Behind each wrist joint of a robot arm, a cover protects the drive board and is taken off whenever the board needs attention. Heights count along the joint's axis from the centreline of its side port. The housing is Ø64 and ends in a rim that slants by 10°, crossing the axis at 29.6 and rising toward the port. On it lies a foam seal, 3.1 mm wide, which should be squeezed from 3 to 2.05 mm. Three M3 standoffs end at height 40.1, at a radius of 25 mm, 52° to either side of the port and opposite it; they take pan-head screws. Wires arch up to about 43 mm near the middle. The brake's solenoid, 120° round from the port, stands up to 36.6, with its outer corners at a radius of 28.5 mm. Its plunger, Ø4 at a radius of 23 mm, rises to 38.6 when the brake engages, and must not be held down. The cover meets knocks, dust and splashes to IP54, beside people. 12,000 are made a year.

At 12,000 a year a domed cover with screw pockets is a clear case for injection moulding. PP is tough under knocks, and the dome's wall is 1.7 mm. The mould parts along the slanted rim, so the dome comes off without slides.

The top crosses the axis at 48.5 mm. That leaves the inside at 46.8, clear of the wires. The steep side passes the solenoid's corners by over 0.7 mm, and the top stays over 6 mm above its raised plunger. The edge is well rounded, since people brush against it. The screw pockets cut into this rounding, and plain mouths would leave sharp edges of 45° or less on their outer side. The mouths therefore have a radius of 0.5 mm.

Three pockets sink the screw heads into the dome. Each has a 1.5 mm floor that rests on its standoff, so the standoffs set the height and the foam is squeezed to 2.05 mm, as long as the screws don't crush the floor. A standoff, 4.5 mm across flats, bears on only 9.5 mm² of it, and PP yields at about 30 MPa: that is 285 N, or some 0.17 N m on an M3 screw. The screws are therefore tightened to 0.1 N m. The pockets widen outward for release, and their bosses run into the side wall, which stiffens both.

Round the foot, a bead standing 1.5 mm out carries a skirt. It reaches 0.6 mm past the housing's rim, with 0.3 mm of play, and shields the foam from direct splashes.

The model, in CadQuery:

```python
"""Small cap."""

import math
import cadquery as cq

POST_INSET = 7  # standoffs and cap screws, from the outside
PLATE_T = 5
LOWER_POST, UPPER_POST, CAP_POST = 10, 15, 7
BOARD_Z = PLATE_T + LOWER_POST
BOARD_T = 1.6
BOARD_TOP = BOARD_Z + BOARD_T
WIRE_PLATE_Z = BOARD_TOP + UPPER_POST
WIRE_PLATE_T = 1.5
CAP_POST_Z = WIRE_PLATE_Z + WIRE_PLATE_T
POST_HOLE = 3.2
CAP_WALL, CAP_FLOOR, CAP_POCKET = 1.7, 1.5, 6.6
CAP_MOUTH = 0.5  # radius round the mouths of the screw pockets
# Inset from the barrel, share of the height. The rows lie close together at both ends, or the loft would swing between them;
# the last lies inside the pockets, so that each mouth cuts a single face and can be rounded
CAP_ROWS = [(-0.2, 0), (-0.02, 0.075), (0.51, 0.284), (1.37, 0.586), (3.54, 0.884), (7.49, 0.988), (10.44, 0.999), (11.5, 1)]
CAP_BEAD, CAP_BEAD_HEIGHT, CAP_SKIRT, CAP_PLAY = 1.5, 1.3, 2.7, 0.3
GASKET_SQUEEZED = 2.05

# Z is the joint's axis, toward the cap; the port lies along X
R = 32  # barrel
RIM = 29.6  # height of the slanted rim on the axis
SLANT = 10
CROWN = 48.5  # height of the cap's top on the axis
CROWN_SLANT = 4
SPREAD = 52  # two cap screws stand so many degrees beside the port, the third opposite
DECK = 0

CAP_SEAT = RIM + GASKET_SQUEEZED / math.cos(math.radians(SLANT))


def polar(r, angle):
    return r * math.cos(math.radians(angle)), r * math.sin(math.radians(angle))


def taper(length, angle):
    return length * math.tan(math.radians(angle))


def slanted(r, z, slope):
    """The outline that a plane through (0, 0, z), rising toward the port, cuts from a cylinder of radius r."""
    return cq.Wire.makeEllipse(
        r * math.hypot(1, slope), r, cq.Vector(0, 0, z), cq.Vector(-slope, 0, 1), cq.Vector(1, 0, slope)
    )


def loft(wires, ruled=False):
    return cq.Workplane(obj=cq.Solid.makeLoft(wires, ruled))


def cap_dome(wall):
    """The cap's outside over its bead, or with a wall the room in it."""
    foot, top = CAP_SEAT, CROWN - wall
    return loft([
        slanted(R - inset - wall, foot + (top - foot) * share, taper(1 - share, SLANT) + taper(share, CROWN_SLANT))
        for inset, share in CAP_ROWS
    ])


slope, floor = taper(1, SLANT), DECK + CAP_POST_Z + CAP_POST
posts = [polar(R - POST_INSET, a) for a in (SPREAD, 180, -SPREAD)]

# The cap as the mould's cavity forms it: dome, bead and three screw pockets
bead = loft(
    [
        slanted(R + CAP_BEAD - inset, CAP_SEAT + z, slope)
        for inset, z in ((0, -CAP_SKIRT), (0.1, CAP_BEAD_HEIGHT - 0.6), (0.6, CAP_BEAD_HEIGHT))
    ],
    ruled=True,
)
pocket = (
    cq.Workplane("XZ")
    .polyline([
        (0, 0), (POST_HOLE / 2, 0), (POST_HOLE / 2 + 0.05, CAP_FLOOR),
        (CAP_POCKET / 2, CAP_FLOOR), (CAP_POCKET / 2 + 0.3, 17), (0, 17),
    ])
    .close()
    .revolve(360, (0, 0), (0, 1))
)
skin = cap_dome(0).union(bead)
for x, y in posts:
    skin = skin.cut(pocket.translate((x, y, floor)))
# Plain mouths would be sharp on their outer side
skin = (
    skin.edges()
    .filter(lambda e: e.Length() < 5 * CAP_POCKET and e.BoundingBox().zmin > floor + CAP_FLOOR + 1)
    .fillet(CAP_MOUTH)
)

# The mould's core: the room in the cap, less three bosses that join the wall
bosses = (
    cq.Workplane("XY", origin=(0, 0, floor))
    .polarArray(R - POST_INSET + 4, SPREAD, 180 - SPREAD, 3, fill=False)
    .slot2D(8 + CAP_POCKET + 2.4, CAP_POCKET + 2.4)
    .extrude(18, taper=-1)
)
mouth = loft([
    slanted(R + CAP_PLAY + 0.1, CAP_SEAT - CAP_SKIRT, slope),
    slanted(R + CAP_PLAY, CAP_SEAT, slope),
])
room = cap_dome(CAP_WALL).cut(bosses).union(mouth)

result = skin.cut(room)
```
